Three posts hold two steel plates of a small gearbox 16.7 mm apart and carry the motor's reaction, 90 N mm at stall, to the housing. They stand on a 31 mm circle. The lower plate is 2 mm thick, with a 2.3 mm hole for each post, countersunk to 3.3 mm underneath; the motor lies flat against that underside, so nothing may stand out there. The upper plate rests on the posts, and an M2 screw through it reaches 4.2 mm into each one and is tightened from the far end. The housing's inner wall comes within 1.8 mm of a post's axis. At three a gearbox, 600,000 are made a year.

The wall at 1.8 mm caps the diameter. I use 3.2 mm, which leaves 0.2 mm of air and 0.6 mm of metal round the M2 thread.

The foot is a 2.34 mm knurled tail pressed into the 2.3 mm hole, so the post can't spin when its screw is tightened. Its end is riveted into the countersink and finishes flush with the plate's underside. That needs a brass that spreads without splitting, so I choose C260 over the free-cutting grade and accept slower turning from bar.

The top end is flat. A spigot to locate the upper plate would leave no wall round the thread. The thread runs 5.5 mm deep in a hole drilled 7 mm, so the screw never bottoms.

At stall each post takes 90 / 15.5 / 3 = 1.9 N sideways. Even as a free cantilever the tail sees 1.9 × 16.7 / 1.26 = 25 MPa.

The model, in CadQuery:

```python
"""Pillar."""

import cadquery as cq

RUN = 0.03
GEAR_PLAY = 0.4
SCREW_D = 2
BASE_T = 2
PILLAR_D, RIVET_D, RIVET_KNURL, RIVET_HEAD, RIVET_TAIL = 3.2, 2.3, 2.34, 3.3, 0.45  # the tail fills the countersink and the knurl
PILLAR_THREAD, PILLAR_DRILL, PILLAR_DRILLED = 5.5, 1.6, 7
SHORT_SPACER = 2.8
LONG_SPACER = 6.5
CLUSTER_L = 7
TOP_Z = BASE_T + SHORT_SPACER + CLUSTER_L + LONG_SPACER + GEAR_PLAY
riveted = True

# The top plate bears on a flat end, for a spigot would leave no wall round the thread
head = (RIVET_HEAD - RIVET_D) / 2
pillar = (
    cq.Workplane("XY", origin=(0, 0, BASE_T))
    .circle(PILLAR_D / 2)
    .extrude(TOP_Z - BASE_T)
    .union(cq.Workplane("XY").circle(RIVET_KNURL / 2).extrude(BASE_T))  # knurled against the screw's torque
)
if riveted:
    pillar = pillar.union(cq.Workplane(obj=cq.Solid.makeCone(RIVET_HEAD / 2, RIVET_D / 2, head)))
else:
    pillar = pillar.union(cq.Workplane("XY").circle((RIVET_D - RUN) / 2).extrude(-RIVET_TAIL))

result = (
    pillar
    .faces(">Z").workplane(origin=(0, 0, TOP_Z)).hole(SCREW_D, PILLAR_THREAD)
    .faces(">Z").workplane(origin=(0, 0, TOP_Z)).hole(PILLAR_DRILL, PILLAR_DRILLED)
)
```
